Inside a robot's hull, 388 mm wide, a 21 kg battery slides in from the rear above the drive motors. Positions are from the hull's middle, rearward positive. The tray rests on bulkhead tabs that begin 135 mm either side and have M6 nuts 165 mm out, at -185, 185 and 330. Pillars for the electronics stand on the first two pairs. Two battery guides, 25 mm wide and 616 mm long, run from -168 to 448 with their outer edges 130.5 mm out; each takes M5 screws 115.5 mm out, at -120, 140 and 400. A socket takes M5 screws at -190, 65 mm either side. Motor cables must rise past both sides between -150 and 150. Allow for bumps of 3 g. The hull stays dry inside; 40 are made a year.

Flat 6 mm 5052 sheet does this without a bend, and it is thick enough to tap the M5 holes directly. The tray is 360 mm wide only at its ears, where it sits on the bulkhead tabs. Elsewhere it narrows to 286 mm, which leaves a 51 mm way for the motor cables on each side. Two windows of 196 x 264 mm save weight and leave a 45 mm strip under each guide. The longest span is 370 mm. At 3 g it carries about 370 N of battery, so 17 N m act on 540 mm³, or 32 MPa. The pillar holes lie over the tabs, so the weight of the electronics doesn't bend the tray. It is laser-cut, then drilled and tapped in a jig, and stays uncoated in the dry hull.

The part in build123d (millimetres):

```python
"""Battery tray."""

from build123d import *

CLEAR = {3: 3.4, 4: 4.5, 5: 5.5, 6: 6.6, 8: 9, 10: 11}
BULKHEAD_Y = 159
END_BULKHEAD_Y = 352
BULKHEAD_T = 4
TRAY_T = 6
TRAY_X = 180
TRAY_FRONT = -220
TRAY_REAR = 448
WAY_X = 143
WAY_Y = 150
PILLAR_X = 165
PILLAR_Y = 185
GUIDE_T = 5
GUIDE_Y = 140
GUIDE_PITCH = 260
GUIDE_HOLE = 15
BATTERY_X = 125
SOCKET_Y = -190
SOCKET_SCREW_X = 65
GUIDE_X = BATTERY_X + 0.5 + GUIDE_T
UP = (0, 0, 1)


def outline(plane, points, radius=0):
    """A polygon; a third number at a point is that corner's radius."""
    with BuildSketch(plane) as s:
        with BuildLine():
            Polyline(*[p[:2] for p in points], close=True)
        make_face()
        for p in points:
            if r := p[2] if len(p) > 2 else radius:
                fillet(s.vertices().sort_by_distance(p[:2])[0], r)
    return s.sketch


def circles(plane, *sets):
    """Circles on a plane: each set is (diameter, centres)."""
    with BuildSketch(plane) as s:
        for diameter, centres in sets:
            with Locations(*centres):
                Circle(diameter / 2)
    return s.sketch


PILLARS = [(s * PILLAR_X, e * PILLAR_Y) for e in (-1, 1) for s in (1, -1)]
TRAY_BOLTS = [(s * PILLAR_X, END_BULKHEAD_Y + BULKHEAD_T - (PILLAR_Y - BULKHEAD_Y)) for s in (1, -1)]
GUIDE_SCREWS = [(s * (GUIDE_X - GUIDE_HOLE), GUIDE_Y + k * GUIDE_PITCH) for s in (1, -1) for k in (-1, 0, 1)]
SOCKET_SCREWS = [(s * SOCKET_SCREW_X, SOCKET_Y) for s in (1, -1)]


def tray_outline(front, rear, ear=None):
    """A tray with a cable way along each side; ear is the y of a third pair of ears."""
    right = [(TRAY_X, front, 6), (TRAY_X, -WAY_Y, 6), (WAY_X, -WAY_Y, 10), (WAY_X, WAY_Y, 10), (TRAY_X, WAY_Y, 6), (TRAY_X, WAY_Y + 60, 6), (WAY_X, WAY_Y + 97, 20)]
    if ear:
        right += [(WAY_X, ear - 18, 10), (TRAY_X, ear - 18, 6), (TRAY_X, ear + 16, 6), (WAY_X, ear + 16, 10)]
    right += [(WAY_X, rear, 6)]
    return outline(Plane.XY, right + [(-x, y, r) for x, y, r in right[::-1]])


with BuildPart() as p:
    extrude(tray_outline(TRAY_FRONT, TRAY_REAR, TRAY_BOLTS[0][1]), TRAY_T, dir=UP)
    with BuildSketch():
        with Locations((0, -20), (0, 290)):
            RectangleRounded(196, 264, 25)
    extrude(amount=TRAY_T, mode=Mode.SUBTRACT)
    extrude(circles(Plane.XY, (CLEAR[6], PILLARS + TRAY_BOLTS), (5, GUIDE_SCREWS + SOCKET_SCREWS)), TRAY_T, mode=Mode.SUBTRACT)

result = p.part
```
